- Two of these hold a small motor together by clamping its steel tube between the end caps. 400,000 a year.
- Distances are from the seat under the head. The front cap has a seat 5 mm wide and 2.2 mm deep with a 2.7 mm hole. Another part covers the cap's face, so nothing may stand out of the seat.
- The rear cap is tapped M2.5 from 50.3 to 54.8 mm.
- In between, the screw's axis lies 12 mm from the motor's. The rotor spins at 10.2 mm radius, and the tube's bore is at 14 mm.
- In a stall the magnets twist the tube with 165 N mm, which friction at the caps must hold.
- Dry rooms; driven from the front.

A long thin screw in this number is cold headed from wire, with its thread rolled. Rolling swells 2.2 mm wire to an M2.5 thread, so the plain shank stays at 2.2 mm. That also helps at the rotor, which it clears by 0.7 mm.

Friction of 0.15 at about 14.9 mm radius needs 165/(0.15 x 14.9) = 74 N of clamping, or 37 N a screw. On the thread's core of about 3 mm² that is 12 MPa, so mild C10C steel has ample room for normal tightening.

The length is 55 mm under the head, which fills the rear cap's thread and shows the tip by 0.2 mm. Eight millimetres of thread cover the tapped length with some to spare. The slotted cheese head is 4.5 mm across and 1.8 mm high, so it sinks 0.4 mm below the cap's face. Zinc plating protects it.

The part in CadQuery (millimetres):

```python
"""Tie screw."""

import cadquery as cq

TIE_M = 2.5
TIE_L = 55
TIE_WIRE = 2.2
TIE_THREAD = 8
TIE_HEAD = (4.5, 1.8)
TIE_SLOT = (0.7, 0.9)
TIP_CHAMFER = 0.3

# ISO 1207 cheese head
head = (
    cq.Workplane("XY")
    .circle(TIE_HEAD[0] / 2)
    .extrude(TIE_HEAD[1])
    .faces(">Z")
    .edges()
    .chamfer(TIP_CHAMFER)
)
wire = cq.Workplane("XY").circle(TIE_WIRE / 2).extrude(-(TIE_L - TIE_THREAD))
thread = (
    cq.Workplane("XY", origin=(0, 0, -TIE_L))
    .circle(TIE_M / 2)
    .extrude(TIE_THREAD)
    .faces("<Z")
    .edges()
    .chamfer(TIP_CHAMFER)
)
slot = (
    cq.Workplane("XY", origin=(0, 0, TIE_HEAD[1]))
    .rect(2 * TIE_HEAD[0], TIE_SLOT[0])
    .extrude(-TIE_SLOT[1])
)

result = head.union(wire).union(thread).cut(slot)
```
